- Core of a slipping clutch that saves a worm gear when someone forces a screen by hand. It passes up to 3.1 N m from the gear to the screen's fork.
- Datum: mid-plane of the gear, x along the shaft.
- Shaft: 7.99 mm, with a waist 7.4 mm across and 4 mm wide at x = -13 for an M3 set screw.
- Gear: 10 mm wide, bore 12.1. A friction washer, 12.2 x 36 x 1, lies on each side.
- Outside the right washer: a 2 mm pressure plate that must not turn (hole 12.3, flats 10.7 apart), a disc spring 1.3 mm high when pressed, and an M12 x 1 nut 6 mm high.
- Fork: its left prong, x = -26 to -17, clamps in a gap of 10.42 mm. Its right prong begins at x = 17.
- Clamping force 1,180 N. Runs in grease; washers may wear 0.8 mm.
- 2,000 a year.

Every diameter shares one axis, so the hub is turned, threaded and reamed in one chucking from free-cutting steel. Only the flats and the set screw's hole come after.

A flange 36 mm across and 3 mm thick backs the left washer. The spring force acts at a mean radius of 13 mm, against a 14 mm collar, and bends the flange with 1,180 × 6 = 7,100 N mm. Over the collar's 44 mm circumference that is about 110 MPa.

The collar has two flats, 10.4 mm apart and 9 mm long, for the fork. Torque goes straight into the fork there, at a peak pressure of about 24 MPa, and the set screw only makes hub and shaft turn and stay together.

On the other side a second pair of flats keys the pressure plate, so a slipping gear can't unscrew the nut. They start at x = 5.2, which is 0.8 mm before the plate, to let it follow the wear. The hub ends at 16.5, just short of the right prong.

CAD program (build123d, mm):

```python
"""Clutch hub. Its z is the brief's x, along the shaft from the mid-plane of the gear."""

import math
from build123d import *

SIDES = (-1, 1)
WHEEL_W = 10
NECK_BEARING = (8, 16, 5)
HUB_SCREW_X = -13
HUB_TO, HUB_D, HUB_COLLAR, HUB_FLATS, CLUTCH_D = 16.5, 12, 14, 10.4, 36
PRESSURE_AT = WHEEL_W / 2 + 1
PRONG_IN = 17
PRONG_OUT = 26
Y = Vector(0, 1, 0)
Z = Vector(0, 0, 1)
CUT = Mode.SUBTRACT


def spot(u, v, across, at):
    """A point of a sketch that lies across an axis: (y, z) across X, (x, z) across Y, (x, y) across Z."""
    return Vector(at, u, v) if across.X else Vector(u, at, v) if across.Y else Vector(u, v, at)


def sketch(points, across=Z, at=0.0):
    """A closed outline; a third number rounds that corner."""
    runs = []
    for k, point in enumerate(points):
        before, here, after = (spot(*p[:2], across, at) for p in (points[k - 1], point, points[(k + 1) % len(points)]))
        if len(point) > 2 and point[2]:
            a, b = (before - here).normalized(), (after - here).normalized()
            half = math.acos(a.dot(b)) / 2
            runs.append((here + a * (point[2] / math.tan(half)), here + (a + b).normalized() * (point[2] / math.sin(half) - point[2]), here + b * (point[2] / math.tan(half))))
        else:
            runs.append((here,))
    edges = []
    for k, run in enumerate(runs):
        edges += [Edge.make_line(runs[k - 1][-1], run[0]), *([Edge.make_three_point_arc(*run)] if len(run) > 1 else [])]
    return Face(Wire(edges))


def rect(u0, u1, v0, v1, r=0.0, grow=0.0):
    r = r and r + grow
    return [(u0 - grow, v0 - grow, r), (u1 + grow, v0 - grow, r), (u1 + grow, v1 + grow, r), (u0 - grow, v1 + grow, r)]


def about(u, v, half_u, half_v, r=0.0, grow=0.0):
    return rect(u - half_u, u + half_u, v - half_v, v + half_v, r, grow)


def circles(points, d, across=Z, at=0.0):
    return [Face(Wire.make_circle(d / 2, Plane(spot(u, v, across, at), z_dir=across))) for u, v in points]


def section(points):
    """A half section (radius, height) to revolve about Z."""
    return sketch(points, Y)


HUB_STEPS = [(HUB_COLLAR / 2, -PRONG_OUT), (HUB_COLLAR / 2, -9), (CLUTCH_D / 2, -9), (CLUTCH_D / 2, -PRESSURE_AT), (HUB_D / 2, -PRESSURE_AT), (HUB_D / 2, HUB_TO - 0.7), (HUB_D / 2 - 0.7, HUB_TO)]
FLATS_FROM = PRESSURE_AT - 0.8  # the washers may wear this far

bore = NECK_BEARING[0] / 2 + 0.01
with BuildPart() as piece:
    revolve(section([(bore, -PRONG_OUT), *HUB_STEPS, (bore, HUB_TO)]), Axis.Z)
    extrude(circles([(0, HUB_SCREW_X)], 3, Y), HUB_COLLAR, mode=CUT)
    extrude([sketch(about(0, s * (HUB_FLATS / 2 + 2), HUB_D, 2), Z, -PRONG_OUT) for s in SIDES], PRONG_OUT - PRONG_IN, dir=Z, mode=CUT)
    extrude([sketch(about(s * (HUB_FLATS / 2 + 2), 0, 2, HUB_D), Z, FLATS_FROM) for s in SIDES], HUB_TO, dir=Z, mode=CUT)

result = piece.part
```
